Holding a motion sensor against a calf of 300 to 400 mm girth, this upper strap must give with the muscle, be set by hand and carry a 100 N pull. Laid open on a table, in mm from the outer bar of a 2 mm wire ring at height 5.3, it serves a three-bar slider, whose middle bar of 12 × 3.4 section lies at 128.5 and height 5.1, and the 4 mm bar of a buckle plug at 167 and height 10.2. All three take 38 mm webbing, and the slider must be able to travel from 36 to 152. It is worn over sweat; 2,000 a year.

The strap has to follow a muscle that swells at each step, so it is elastic webbing, 38 mm wide and 1 mm thick, cut to length. At 100 N the single run carries 100 / 38 = 2.6 MPa.

One end is looped round the ring and laid back 21 mm, enough for two rows of stitches. From there the strap passes over the slider's middle bar, round the plug's bar and back under the slider. It ends in a loop round that same middle bar, and its tail reaches 21.5 mm from the bar's middle, to be sewn down.

The outer run thus presses on the inner loop and holds by friction, with no clamp. Because the strap is doubled between slider and plug, the plug moves half as far as the slider: 116 mm of travel sets 58 mm of length. The stretch covers the rest of the girth range, which must be tried on legs.

The part in FreeCAD (millimetres):

```python
"""Calf strap."""

import math
import FreeCAD as App
import Part
from FreeCAD import Vector

PAD_T = 2  # foam pad under the housing that the ring is tied to; this and the next layers set the ring's height
PLATE_T = 2.2  # that housing's back plate
BASE_Z = PAD_T + PLATE_T
WEB_W = 38
WEB_T = 1
LAYER = WEB_T + 0.04  # from one layer to the next
THREAD_PROUD = 0.15
LOW = THREAD_PROUD + WEB_T / 2  # a layer that lies on its stitches
TAIL_Z = BASE_Z + LOW  # lowest layer of the webbing tab that ties the ring to the housing
TAB_Z = TAIL_Z + LAYER
OVER_Z = TAB_Z + LAYER  # that tab's third and top layer, which runs over the ring's inner bar
NOSE = 1.6  # radius of the loops round the ring
RING_Z = OVER_Z - NOSE
LOOP_PLAY = 1.15  # the sewn loop stands off the ring's bar, so that the strap can lie askew on it
SLIDER_S = (128.5, 112)  # as set: calf, shin
THREADED = 206  # ring to plug and back to the slider, the same in both straps
SLIDER_SEAM_S = 18
PRONG_L = 21
PRONG_H = 4.4
PLUG_FACE = 5.2
PLUG_BAR = 4
PLUG_DIP = 18
PLUG_Z = (PLUG_FACE + PRONG_L) * math.sin(math.radians(PLUG_DIP)) + PRONG_H / 2 * math.cos(math.radians(PLUG_DIP))
SLIDER_WINDOW = 19.4
SLIDER_H = 3.6
SLIDER_BAR_L, SLIDER_BAR_H = 12, 3.4  # it kinks the webbing through 250 degrees, which holds four times the pull
SLIDER_Z = THREAD_PROUD + 3 * LAYER  # its end bars ride on three layers
SLIDER_BAR_Z = SLIDER_Z + SLIDER_H / 2
PLUG_S = [(THREADED + s) / 2 for s in SLIDER_S]


def runs(course):
    """The straight runs between the turns: start, end and heading in radians."""
    found = []
    for (s0, z0, r0), (s1, z1, r1) in zip(course, course[1:]):
        heading = math.atan2(z1 - z0, s1 - s0) - math.asin((r1 - r0) / math.hypot(s1 - s0, z1 - z0))
        right = Vector(math.sin(heading), 0, -math.cos(heading))
        found.append((Vector(s0, 0, z0) + right * r0, Vector(s1, 0, z1) + right * r1, heading))
    return found


def turns(course):
    """The angle of each turn in radians, with its sign."""
    straight = runs(course)
    return [math.copysign((b[2] - a[2]) * math.copysign(1, r) % math.tau, r) for a, b, (_, _, r) in zip(straight, straight[1:], course[1:])]


LOOP_Z = RING_Z - NOSE  # the lower layer at the ring


def strap_course(slider, plug):
    """From the tail sewn at the ring, through the slider, round the plug's bar and back to a sewn loop on the slider's bar."""
    bar_r, bar_s, end_s = SLIDER_BAR_H / 2 + 0.6, (SLIDER_BAR_L - SLIDER_BAR_H) / 2, SLIDER_WINDOW / 2 + 0.4
    second, third, kink = LOW + LAYER, LOW + 2 * LAYER, 1.5 * LAYER
    return [(21, LOOP_Z, 0), (-LOOP_PLAY, RING_Z, -NOSE), (3, RING_Z + NOSE - 4, -4), (9.5, LOOP_Z + LAYER + 4, 4),
            (22, LOOP_Z + LAYER - 20, -20), (42, LOW + 20, 20), (slider - 30, LOW + 20, 20),
            (slider - end_s, third + kink, kink), (slider - bar_s, SLIDER_BAR_Z, -bar_r - LAYER),
            (slider + bar_s, SLIDER_BAR_Z, -bar_r - LAYER), (slider + end_s, third + kink, kink),
            (slider + 17, third + 4, 4), (plug, PLUG_Z, -(PLUG_BAR / 2 + 0.6)), (slider + 22, LOW + 6, -6), (slider + 7, LOW + 6, -6),
            (slider - bar_s, SLIDER_BAR_Z, -bar_r), (slider + bar_s, SLIDER_BAR_Z, -bar_r),
            (slider + end_s, third + kink, kink + LAYER), (slider + SLIDER_SEAM_S + 3.5, second, 0)]


CALF_STRAP = strap_course(SLIDER_S[0], PLUG_S[0])
course = CALF_STRAP

straight, sides, ends = runs(course), [], []
left = lambda heading: Vector(-math.sin(heading), 0, math.cos(heading))
for half in (-WEB_T / 2, WEB_T / 2):
    lines = [(a + left(heading) * half, b + left(heading) * half) for a, b, heading in straight]
    side = [Part.LineSegment(*lines[0]).toShape()]
    for line, following, (s, z, r), angle, run in zip(lines, lines[1:], course[1:], turns(course), straight):
        middle = Vector(s, 0, z) + left(run[2] + angle / 2) * (half - r)
        side.append(Part.Arc(line[1], middle, following[0]).toShape())
        side.append(Part.LineSegment(*following).toShape())
    sides.append(side)
    ends.append((lines[0][0], lines[-1][1]))
first, last = [Part.LineSegment(a, b).toShape() for a, b in zip(*ends)]

profile = Part.Face(Part.Wire(sides[0] + [last] + sides[1][::-1] + [first]))
strip = profile.extrude(Vector(0, WEB_W, 0))

result = strip.translated(Vector(0, -WEB_W / 2, 0))
Part.show(result)
```
